This part joins a 2U rack frame to the right-hand post and carries one end of two rails and a cable tray. The datum is the lower front corner of the plane on which the rails end: x outward, y back, z up, in mm.

- **Post:** panel edge at x 25.4, height 88.1. M6 or 10-32 screws at x 16.65, z 5.95 and 82.15. Behind the panel, stay inside x 9.1.
- **Rails:** ends 16 deep and 5 high, centred at y 11.2, z 4.35 and 83.75. Each has two 4-40 threads, at y 7.6 and 14.8.
- **Tray:** underside at z 9, from y 17 to 127, slid in from the rear below the upper rail, then lowered 15 mm. Its 5 mm holes are at x -11.5, y 28.5 and 115.5.

Loads are 25 N of cables at y 72, 100 N rearward from one cable or one rail, and 50 N sideways at the tray. Rails and tray must earth through this part to the post. Its front shows and is black. Indoor use; 3,000 a year.

Post, rails and tray meet this part on three planes at right angles, so one blank with two bends serves all of them. I use 1.5 mm galvanised steel, turret-punched, bent and powder coated. The coat is masked at the post, rail and stud contacts, where the zinc carries the earth current.

The flange turns outward and has 10 x 6.8 slots for the rack screws. Holes of 3.0 mm hold the rails' 4-40 screws closely. The ledge turns inward with its top at z 9 and has 3.5 mm holes for clinched studs, so the nuts go on from above.

The wall is full height at the rails and slopes to z 18.5 at the rear. Just behind the rails it is 76 mm deep, and the cables' weight stresses it by only 25 x 52 / 1,440 = 0.9 MPa. A 2 mm relief keeps the ledge's bend off the lower rail's seat. Its round root is the weak spot under the sideways pull and needs a test.

The part in CadQuery (millimetres):

```python
"""Right ear. Origin: the lower front corner of the wall's inner face."""

import cadquery as cq

WIDTH, HEIGHT, DEPTH = 482.6, 88.1, 127
RACK_PITCH_X, RACK_PITCH_Z = 465.1, 76.2
RACK_SLOT_L, RACK_SLOT_W = 10, 6.8
SHEET, BEND_R = 1.5, 1.5
BEND_OUT = BEND_R + SHEET
RAIL_L = 431.8
RAIL_D = 16
RAIL_FRONT = 3.2  # set back by the thickness of the connector plates that the rails carry in front, so that these finish flush with the flange
RAIL_PITCH_Z = 79.4
END_PITCH = 7.2  # between the two screws in each end of a rail
SCREW_HOLE = 3  # a close fit, so that the screws place the rails
LEDGE_Z, LEDGE_W = 7.5, 25.4  # its underside, and its reach from the wall
RELIEF_W = 2  # parts the ledge from the lower rail's seat
TRAY_D = 110
TRAY_H = 9.5
STUD_INSET = 11.5  # from the wall, and from the tray's front and rear
STUD_D = 3.5
WALL_X = RAIL_L / 2
RAIL_BACK = RAIL_FRONT + RAIL_D
RAIL_Y = RAIL_FRONT + RAIL_D / 2
RAIL_ZS = [(HEIGHT + way * RAIL_PITCH_Z) / 2 for way in (-1, 1)]
RACK_ZS = [(HEIGHT + way * RACK_PITCH_Z) / 2 for way in (-1, 1)]
END_YS = (-END_PITCH / 2, END_PITCH / 2)
SCREWS = [(RAIL_Y + y, z) for z in RAIL_ZS for y in END_YS]
LEDGE_FRONT = RAIL_BACK + RELIEF_W
LEDGE_ROOT = LEDGE_Z + BEND_OUT
TRAY_Z = LEDGE_Z + SHEET
GUSSET_END_Z = TRAY_Z + TRAY_H
STUD_YS = (DEPTH - TRAY_D + STUD_INSET, DEPTH - STUD_INSET)
EAR_STUDS = [(-STUD_INSET, y, LEDGE_Z) for y in STUD_YS]

# rack flange, and the strip of wall on which the rails seat
flange_x = WIDTH / 2 - WALL_X
flange = (
    cq.Workplane("XY")
    .polyline([(0, 0), (flange_x, 0), (flange_x, SHEET), (SHEET, SHEET), (SHEET, RAIL_BACK), (0, RAIL_BACK)])
    .close()
    .extrude(HEIGHT)
    .edges("|Z").edges(cq.selectors.NearestToPointSelector((0, 0, HEIGHT / 2)))
    .fillet(BEND_OUT)
    .edges("|Z").edges(cq.selectors.NearestToPointSelector((SHEET, SHEET, HEIGHT / 2)))
    .fillet(BEND_R)
)

# gusset
gusset = (
    cq.Workplane("YZ")
    .polyline([(RAIL_BACK, LEDGE_ROOT), (DEPTH, LEDGE_ROOT), (DEPTH, GUSSET_END_Z), (RAIL_BACK, HEIGHT)])
    .close()
    .extrude(SHEET)
)

# ledge under the tray
ledge_y = (LEDGE_FRONT + DEPTH) / 2
ledge = (
    cq.Workplane("XZ", origin=(0, DEPTH, 0))
    .polyline([
        (-LEDGE_W, LEDGE_Z),
        (SHEET, LEDGE_Z),
        (SHEET, GUSSET_END_Z),
        (0, GUSSET_END_Z),
        (0, TRAY_Z),
        (-LEDGE_W, TRAY_Z),
    ])
    .close()
    .extrude(DEPTH - LEDGE_FRONT)
    .edges("|Y").edges(cq.selectors.NearestToPointSelector((SHEET, ledge_y, LEDGE_Z)))
    .fillet(BEND_OUT)
    .edges("|Y").edges(cq.selectors.NearestToPointSelector((0, ledge_y, TRAY_Z)))
    .fillet(BEND_R)
)

# round end of the bend relief, and holes for the rail screws
wall_holes = (
    cq.Workplane("YZ")
    .moveTo(RAIL_BACK + RELIEF_W / 2, LEDGE_ROOT)
    .circle(RELIEF_W / 2)
    .pushPoints(SCREWS)
    .circle(SCREW_HOLE / 2)
    .extrude(SHEET)
)

# rack slots, EIA-310
rack_slots = (
    cq.Workplane("XZ")
    .pushPoints([(RACK_PITCH_X / 2 - WALL_X, z) for z in RACK_ZS])
    .slot2D(RACK_SLOT_L, RACK_SLOT_W)
    .extrude(-SHEET)
)

# seats of the clinch studs
stud_seats = cq.Workplane("XY").pushPoints(EAR_STUDS).circle(STUD_D / 2).extrude(SHEET)

result = flange.union(gusset).union(ledge).cut(wall_holes).cut(rack_slots).cut(stud_seats)
```
